This body joins a welding robot's last two axes, J5 and J6. Datum: their crossing point; x runs along J6 to the tool, y along J5 away from the forearm.

- J5 gear: 80 mm across, seats at y = −18; twelve M3 on a 74 mm circle, reaching 5 mm in.
- J6 gear: 70 mm across, seats at x = 64; eight M3 on a 64 mm circle.
- J6 shaft bearings: 24 mm outside, at x = 21–27 and 52–58, with a retainer in a 31 × 45 mm pocket, x = 58.5–64.
- On J5: bearings of 19 mm (y = −26 to −21) and 26 mm (y = −32.5 to −27.5), with a spring behind the latter.
- Two mitre gears, 21.4 mm across, mesh at the datum; grease must be renewable.
- A 26 mm end cap closes the side away from the forearm, at y = 13–17.
- The forearm's round end, 106 mm across, lies beyond y = −23.
- Peak torque: J5 34 N·m, J6 18 N·m. Low weight.
- 400 a year.

Two gear seats at right angles and bearing bores between them suggest a casting: a disc for J5, a smaller disc for J6, round bosses along both axes and a box that ties them together. A356, sand cast and heat-treated, is light and needs only a cheap pattern at 400 a year. The widest bore through the bosses is 26 mm, so no cores are used and all bores are cut from solid.

The J5 disc is 108 mm across and 17.5 mm thick. Its M3 threads are only 6 mm deep, because two of the drilled ends come within 1.8 mm of the J6 bearing bore. That bore is 24 mm in a 35 mm boss, which leaves 5.5 mm of wall.

A 34 mm nose stands inside the J5 gear and holds the 26 mm bearing. The J6 disc is 86 mm across and passes the forearm's end with 4.6 mm to spare.

Grease enters by an M8 × 1 port at the mitre gears. A second port leads out from behind the J5 gear.

The part in build123d (millimetres):

```python
"""Wrist body."""

import math
from collections import namedtuple
from functools import cache
from build123d import *

DRAFT = math.tan(math.radians(1.5))
STOCK = 2.5  # on cast faces that are machined
LEAD = 0.5  # chamfer at the mouth of every seat
TIGHT = 0.02  # the 6800's seat is drawn a quarter of this under size
PITCH = {3: 0.5, 4: 0.7, 5: 0.8, 6: 1, 8: 1.25, 10: 1.5, 12: 1.75, 16: 2}
WAYS = {"+X": (1, 0, 0), "-X": (-1, 0, 0), "+Y": (0, 1, 0), "-Y": (0, -1, 0), "+Z": (0, 0, 1), "-Z": (0, 0, -1)}
PLUG_D, PLUG_PITCH = 8, 1  # DIN 906 taper plugs close the grease ports
ZERO_SLOT = 6  # each joint has a slot in both its links; at zero a gauge blade enters the two at once
Groove = namedtuple("Groove", "floor mouth z width")
Wave = namedtuple("Wave", "outer outer_circle outer_count outer_seal inner inner_circle inner_count inner_seal bolt flex length ring")  # the SHF pattern
WAVE_17 = Wave(80, 74, 12, 64, 60, 54, 16, 47, 3, 43, 26, 17)
WAVE_14 = Wave(70, 64, 8, 54, 50, 44, 8, 38, 3, 34, 22, 14)


def seat(x, y, z, way, turn=0):
    """A place on a face; its z points out of the metal."""
    across = (0, 1, 0) if way[1] == "X" else (1, 0, 0)
    return Plane((x, y, z), across, WAYS[way]).location * Rot(0, 0, turn)


def up(z):
    return Pos(0, 0, z)


def bolt_circle(face, circle, count, start=0):
    return [face * Rot(0, 0, start + 360 * k / count) * Pos(circle / 2, 0, 0) for k in range(count)]


def spots(face, points):
    return [face * Pos(x, y, 0) for x, y in points]


def rect(x0, x1, y0, y1, r=0):
    return [(x0, y0, r), (x1, y0, r), (x1, y1, r), (x0, y1, r)]


def outline(points):
    """A closed wire through corners (x, y) or (x, y, radius)."""
    at, ends, edges = [Vector(p[0], p[1]) for p in points], [], []
    for k, p in enumerate(points):
        a, b = (at[k - 1] - at[k]).normalized(), (at[(k + 1) % len(at)] - at[k]).normalized()
        r, half = p[2] if len(p) > 2 else 0, math.acos(max(-1, a.dot(b))) / 2
        ends.append([at[k] + way * (r / math.tan(half)) for way in (a, b)])
        edges.append([Edge.make_three_point_arc(ends[k][0], at[k] + (a + b).normalized() * (r / math.sin(half) - r), ends[k][1])] if r else [])
    return Wire([e for k, arc in enumerate(edges) for e in (*arc, Edge.make_line(ends[k][1], ends[(k + 1) % len(at)][0]))])


def inset(points, by):
    """The corners of a counter-clockwise outline, with each side moved inward."""
    at, moved = [Vector(p[0], p[1]) for p in points], []
    for k, p in enumerate(points):
        a, b = (Vector(0, 0, 1).cross(v).normalized() for v in (at[k] - at[k - 1], at[(k + 1) % len(at)] - at[k]))
        q = at[k] + (a + b) * (by / (1 + a.dot(b)))
        moved.append((q.X, q.Y, *p[2:]))
    return moved


def drafted(points, below, above, parting, edge=3):
    """An extrusion to both sides of the parting plane, with draft and broken edges."""
    sides = [[(h - math.copysign(edge, h), DRAFT * (abs(h) - edge)), (h, DRAFT * abs(h) + edge)] if h else [] for h in (below, above)]
    add(Solid.make_loft([parting * up(z) * outline(inset(points, by)) for z, by in (*sides[0][::-1], (0, 0), *sides[1])], ruled=True))


def ridges(x0, x1, reach=300):
    """The room between two walls across x, with draft from z = 0."""
    lean = reach * DRAFT * 0.75
    walls = outline([(x0, 0), (x0 + lean, -reach), (x1 - lean, -reach), (x1, 0), (x1 - lean, reach), (x0 + lean, reach)])
    return Solid.extrude(Plane.XZ.offset(reach) * Face(walls), (0, 2 * reach, 0))


def hub(r, z0, z1, face, edges=(3, 3)):
    """A cast disc whose axis lies in the parting; the mould draws along the face's x."""
    disc = Solid.revolve(Plane.XZ * Face(outline([(0, z0 - 0.2), (r, z0 - 0.2, edges[0]), (r, z1 + 0.2, edges[1]), (0, z1 + 0.2)])), 360, Axis.Z)
    add(face * (disc & Rot(0, -90, 0) * ridges(z0, z1, r + 5)))


Cut = namedtuple("Cut", "kind at size depth was pitch", defaults=[0, 0])


def drilled(places, d, depth):
    return [Cut("drill", p, d, depth) for p in places]


def pointed(places, d, depth):
    """Blind holes that end in the drill's point."""
    return [Cut("pointed", p, d, depth) for p in places]


def tapped(places, d, depth, pitch=0):
    return [Cut("tap", p, d, depth, pitch=pitch or PITCH[d]) for p in places]


def bored(place, d, depth, was=0):
    """A round pocket; was, less 8, is the diameter that it spares in the middle, where the nose stands."""
    return [Cut("bore", place, d, depth, was)]


def fitted(place, d, depth, was=0):
    """A seat with its lead-in: H6 at 24, 26 and 70 mm, H7 at 19 and 80 mm."""
    return [Cut("seat", place, d, depth, was)]


def grooved(place, groove):
    """A ring's groove in a bore; its z is measured down from the place."""
    return [Cut("groove", place * up(-groove.z), groove.floor, groove.width, groove.mouth)]


def faced(place, d, stock=STOCK + 1, was=0):
    return bored(place * up(stock), d, stock, was)


def spigot(place, d, height, out_to):
    """A round boss left standing; place is its top."""
    return [Cut("spigot", place, out_to, height, d)]


def pocketed(place, points, depth):
    return [Cut("pocket", place, points, depth)]


def skimmed(place, points, stock=STOCK + 1):
    """A flat that the face mill runs right across."""
    return [Cut("skim", place * up(stock), points, stock)]


def zero_slot(place, length, depth):
    """It runs along the place's x."""
    return pocketed(place, rect(0, length, -ZERO_SLOT / 2, ZERO_SLOT / 2, 2.7), depth)


def cutter(cut):
    kind, at, size, depth, was, pitch = cut
    if kind in ("pocket", "skim"):
        return at * Solid.extrude(Face(outline(size)), (0, 0, -depth))
    r = size / 2
    profile = [(max(was / 2 - 4, 0), 0), (max(was / 2 - 4, 0), -depth), (r, -depth), (r, 0)]
    if kind == "pointed":
        profile[1] = (0, -depth - 0.3 * size)
    if kind == "seat":
        profile[3:] = [(r, -LEAD), (r + LEAD, 0)]
    if kind == "lead":
        profile[3] = (r + depth, 0)
    if kind == "spigot":
        profile[:2] = [(was / 2 - LEAD, 0), (was / 2, -LEAD), (was / 2, -depth)]
    if kind == "tap":
        core, floor = r - pitch / 2, -depth - 2 * pitch
        profile[1:2] = [(0, floor), (core, floor), (core, -depth)]
    return at * Solid.revolve(Plane.XZ * Face(outline(profile)), 360, Axis.Z)


def machine(cuts):
    if cuts:
        add([cutter(cut) for cut in cuts], mode=Mode.SUBTRACT)


def flex_bolts(face, unit):
    return bolt_circle(face, unit.outer_circle, unit.outer_count, 180 / unit.outer_count)


MOTOR_FLOOR = -44
WRIST_SEAT = MOTOR_FLOOR + WAVE_17.length
WRIST_SIDE, WRIST_MOUTH, WRIST_FRONT = seat(0, WRIST_SEAT - 3, 0, "-Y"), seat(0, 17, 0, "+Y"), seat(66, 0, 0, "+X")
WRIST_NOSE, J6_RETAINER_SEAT = WRIST_SIDE * up(12), WRIST_FRONT * up(-7.5)
CROSS_SEAT, CROSS_SEAT_GROOVE = WRIST_MOUTH * up(-35), Groove(19.6, 19, 1.95, 1.1)  # SB 19 snap ring over the 6800's outer ring
J6_RETAINER_SHAPE, J6_RETAINER_BOLTS = rect(-15, 15, -22, 22, 8), [(0, -16.5), (0, 16.5)]
WRIST_PLUGS = [seat(-18.5, 7, 0, "-X"), seat(-54, -12, 0, "-X")]  # grease goes in at the mitre gears, and out behind the J5 gear or, past the J6 gear, at a cap in the tool flange
J5_SPRING_SEAT = fitted(WRIST_NOSE, 26, 6)  # its floor sets the preload of the 6803
WRIST_CUTS = [
    *faced(WRIST_NOSE, 44, 4), *spigot(WRIST_NOSE, 34, 15, 70), *faced(WRIST_SIDE, 112, 5, was=58), *fitted(WRIST_SIDE, WAVE_17.outer, 3, was=58), *J5_SPRING_SEAT,
    *tapped(flex_bolts(WRIST_SIDE * up(-3), WAVE_17), 3, 6),  # these end short of the J6 bearings' bore
    *faced(WRIST_MOUTH, 42, 4), *fitted(WRIST_MOUTH, 26, 4), *bored(WRIST_MOUTH * up(-4), 24, 25), *bored(WRIST_MOUTH * up(-29), 21, 6),
    *fitted(CROSS_SEAT, CROSS_SEAT_GROOVE.mouth - TIGHT / 4, 8), *grooved(CROSS_SEAT, CROSS_SEAT_GROOVE), *bored(CROSS_SEAT * up(-8), 17.4, 2),
    *skimmed(WRIST_FRONT, rect(-46, 46, -46, 62), 4), *fitted(WRIST_FRONT, WAVE_14.outer, 2), *pocketed(WRIST_FRONT * up(-2), inset(J6_RETAINER_SHAPE, -0.5), 5.5),
    *fitted(J6_RETAINER_SEAT, 24, 38), *bored(WRIST_FRONT * up(-45), 22, 17), *tapped(flex_bolts(WRIST_FRONT * up(-2), WAVE_14) + spots(J6_RETAINER_SEAT, J6_RETAINER_BOLTS), 3, 8),
    *tapped(WRIST_PLUGS, PLUG_D, 10, PLUG_PITCH), *pointed(WRIST_PLUGS[1:], 4, 37), *drilled([seat(-19, WRIST_SEAT, 0, "-Y")], 3, 6),
    *zero_slot(WRIST_SIDE * Rot(0, 0, -90) * Pos(49, 0), 11, 5), *zero_slot(WRIST_FRONT * Pos(39, 0), 10, 4)]


@cache
def wrist_body_skin():
    with BuildPart() as wrist:
        for face, steps in ((WRIST_SIDE, [(54, -17.5, 3.4, (5, 0)), (18.5, -41, -10, (3, 0)), (19.5, -5, 14.6, (0, 0))]), (WRIST_FRONT, [(43, -8.4, 3.8, (2, 0)), (17.5, -62, -2, (0, 0))])):
            for r, z0, z1, edges in steps:
                hub(r, z0, z1, face * Rot(0, 0, 90), edges)
        drafted([(38, -20, 4), (68.8, -20, 1), (68.8, 28, 1), (40, 28, 6)], -36, 60, Pos())  # box that ties the J6 face to the disc
    return wrist.part


skin = wrist_body_skin()
cores = []
cuts = WRIST_CUTS

with BuildPart() as piece:
    add(skin, clean=False)
    if cores:
        add(cores, mode=Mode.SUBTRACT, clean=False)
    machine(cuts)

result = piece.part
```
